The two front legs of our hospital cart get kicked and bumped by bed wheels, and chipped paint there soon looks shabby. Put a replaceable scuff plate on the front of each.

The leg is an upright steel tube, 32 mm in diameter with a 1.5 mm wall. Heights are from the floor, on the leg's axis. It has pilot holes for 4.2 mm tapping screws at 212 and 352 mm. A castor seat stands out in front of the leg up to 182 mm, and the cart's fabric cover begins at 490 mm; stay between them. Allow for a 50 N knock at the plate's edge.

It's wiped with disinfectant daily, and hands and trouser legs brush past it. 300 a year, and I don't want a left and a right version.

The plate is a flat piece of 2 mm 5052 sheet, laser-cut, which doesn't rust where the paint gets chipped. It is 80 mm wide, so it shields well past the 32 mm tube on both sides, and runs from 200 to 361 mm, 18 mm clear of the castor seat.

It reaches 43 mm to the inside of the leg and 37 mm to the outside. A 50 N knock on the longer side bends it with 2.15 N·m; over 161 mm of height less the two screw holes, 2 mm thick, that is 21 N/mm².

Two 4.5 mm holes match the pilot holes. They are plain, with no countersinks, so the same plate turned over fits the other leg. The corners have 2 mm radii, and the blanks are tumbled before painting so that no sharp edge meets a hand.

CAD program (FreeCAD, mm):

```python
"""Leg plate, drawn lying flat: y is the height above the floor, and x runs outward from the middle of the leg.
The face at z = 0 lies against the front of the tube; turned over for the other leg, the face at z = 2 does. It reaches further in than out."""

import FreeCAD as App
import Part
from FreeCAD import Vector

LEG_PLATE_W, LEG_PLATE_Z, LEG_PLATE_T, LEG_PLATE_IN, LEG_SCREW_Z = 80, (200, 361), 2, 3, (212, 352)
CLEAR = {3: 3.4, 4: 4.5, 5: 5.5, 6: 6.6, 8: 9}


def holes(shape, d, points=((0, 0),), z0=-40, z1=40):
    return shape.cut([Part.makeCylinder(d / 2, z1 - z0, Vector(x, y, z0)) for x, y in points])


def panel(x0, x1, y0, y1, z0, z1, radius):
    """A plate from z0 to z1 with rounded upright edges."""
    box = Part.makeBox(x1 - x0, y1 - y0, z1 - z0, Vector(x0, y0, z0))
    upright = [e for e in box.Edges if e.BoundBox.XLength < 0.01 and e.BoundBox.YLength < 0.01]
    return box.makeFillet(radius, upright)


plate = panel(-LEG_PLATE_W / 2 - LEG_PLATE_IN, LEG_PLATE_W / 2 - LEG_PLATE_IN, *LEG_PLATE_Z, 0, LEG_PLATE_T, 2)
plate = holes(plate, CLEAR[4], [(0, z) for z in LEG_SCREW_Z])

result = plate
Part.show(result)
```
